Two hand rings hang below the bar of a garden trapeze, one on each rope, so 4,000 are needed a year.

- Datum: the middle of the ring's top. There a 10 mm rope ends in an eye of 22 mm inside diameter, which is closed round the ring by the rope maker.
- The ring hangs freely and must swing in the eye.
- A child of 3 to 10 grips the lower part with one hand.
- The opening must be narrower than 89 mm in one direction, so that no head fits in.
- A 50 kg child hangs from one ring with 500 N.
- It must be comfortable in cold weather and without sharp edges, since it can swing into a face.

Plastic is warmer to the hand than steel and softer in a knock. I choose PA6 for its toughness and injection mould the ring in one piece.

A stirrup shape gives a straight grip below and a narrower, rounded top that keeps the rope's eye central. On the bar's centre line it is 105 wide at the bottom and 100 high, so the opening is 84 high and keeps a head out.

The bar is oval, 16 x 18, which passes through the 22 eye with room to swing. Moulded solid it would form voids, so each face has a flute about 8 wide, with a web of 3 between the two. The flutes' edges are rounded for the hand.

Taken as a simple beam, the grip sees 500 N x 105 / 4, or 13 N·m. That is about 34 MPa in the fluted section, below the yield of moist PA6, about 45.

The part in FreeCAD (millimetres):

```python
"""Trapeze ring. An oval bar with a flute in each face. All its edges are rounded for the hand."""

import math

import FreeCAD as App
import Part
from FreeCAD import Vector


def pair(half, middle=0): return middle - half, middle + half


RING_W = 105
RING_H = 100
RING_D = 16
RING_T, RING_WEB, RING_FLUTE, RING_ROUND = 18, 3, 7.6, 1.8


def round_corner(before, corner, after, radius):
    """The arc that rounds a corner between two straight lines."""
    u = (before - corner).normalize()
    v = (after - corner).normalize()
    half = u.getAngle(v) / 2
    setback = radius / math.tan(half)
    middle = corner + (u + v).normalize() * (radius / math.sin(half) - radius)
    return Part.Arc(corner + u * setback, middle, corner + v * setback)


def ring_path():
    """A stirrup that hangs from the origin."""
    corners = [
        Vector(-RING_W / 3, 0, 0),
        Vector(-RING_W / 2, -RING_H, 0),
        Vector(RING_W / 2, -RING_H, 0),
        Vector(RING_W / 3, 0, 0),
    ]
    radii = [34, 14, 14, 34]
    arcs = [
        round_corner(corners[i - 1], corners[i], corners[(i + 1) % 4], radii[i])
        for i in range(4)
    ]
    edges = []
    for i in range(4):
        edges.append(Part.LineSegment(arcs[i - 1].EndPoint, arcs[i].StartPoint).toShape())
        edges.append(arcs[i].toShape())
    return Part.Wire(edges)


floor, mouth = pair(0.2, RING_FLUTE / 2)
bottom = RING_WEB / 2
lean = math.atan2(mouth - floor, RING_T / 2)  # of the flute's walls


def lip(t):
    """The point of the oval at parameter t, and the centre of a rounding that touches it there."""
    x, y = RING_D / 2 * math.cos(t), RING_T / 2 * math.sin(t)
    nx, ny = RING_T / 2 * math.cos(t), RING_D / 2 * math.sin(t)
    scale = RING_ROUND / math.hypot(nx, ny)
    return (x, y), (x - nx * scale, y - ny * scale)


# the rounding at the mouth touches both the oval and the flute's wall
low, high = 0, math.pi / 2
for _ in range(60):
    t = (low + high) / 2
    (oval_x, oval_y), (cx, cy) = lip(t)
    if (cx - floor) * math.cos(lean) - (cy - bottom) * math.sin(lean) > RING_ROUND:
        low = t
    else:
        high = t
wall_x, wall_y = cx - RING_ROUND * math.cos(lean), cy + RING_ROUND * math.sin(lean)

# the rounding at the floor of the flute
reach = RING_ROUND * math.tan((math.pi / 2 - lean) / 2)
foot_x, foot_y = floor + reach * math.sin(lean), bottom + reach * math.cos(lean)
floor_x = floor - reach
bend = (math.pi / 2 + lean) / 2  # halfway round it
bend_x = floor_x + RING_ROUND * math.cos(bend)
bend_y = bottom + RING_ROUND - RING_ROUND * math.sin(bend)

points = [
    (oval_x, oval_y),
    (cx, cy + RING_ROUND),
    (wall_x, wall_y),
    (foot_x, foot_y),
    (bend_x, bend_y),
    (floor_x, bottom),
]

# the long axis of the oval lies along Z
oval = Part.Ellipse(Vector(0, 0, RING_T / 2), Vector(0, -RING_D / 2, 0), Vector(0, 0, 0))
section = []
for side, middle in ((1, -math.pi / 2), (-1, math.pi / 2)):  # fluted, since a solid bar would void
    oval_1, top_1, wall_1, foot_1, bend_1, floor_1 = [Vector(0, side * x, side * y) for x, y in points]
    oval_2, top_2, wall_2, foot_2, bend_2, floor_2 = [Vector(0, -side * x, side * y) for x, y in points]
    section += [
        Part.ArcOfEllipse(oval, *pair(t, middle)),
        Part.Arc(oval_1, top_1, wall_1),
        Part.LineSegment(wall_1, foot_1),
        Part.Arc(foot_1, bend_1, floor_1),
        Part.LineSegment(floor_1, floor_2),
        Part.Arc(floor_2, bend_2, foot_2),
        Part.LineSegment(foot_2, wall_2),
        Part.Arc(wall_2, top_2, oval_2),
    ]

profile = Part.Wire([curve.toShape() for curve in section])
ring = ring_path().makePipeShell([profile], True, False, 0).removeSplitter()

result = ring
Part.show(result)
```
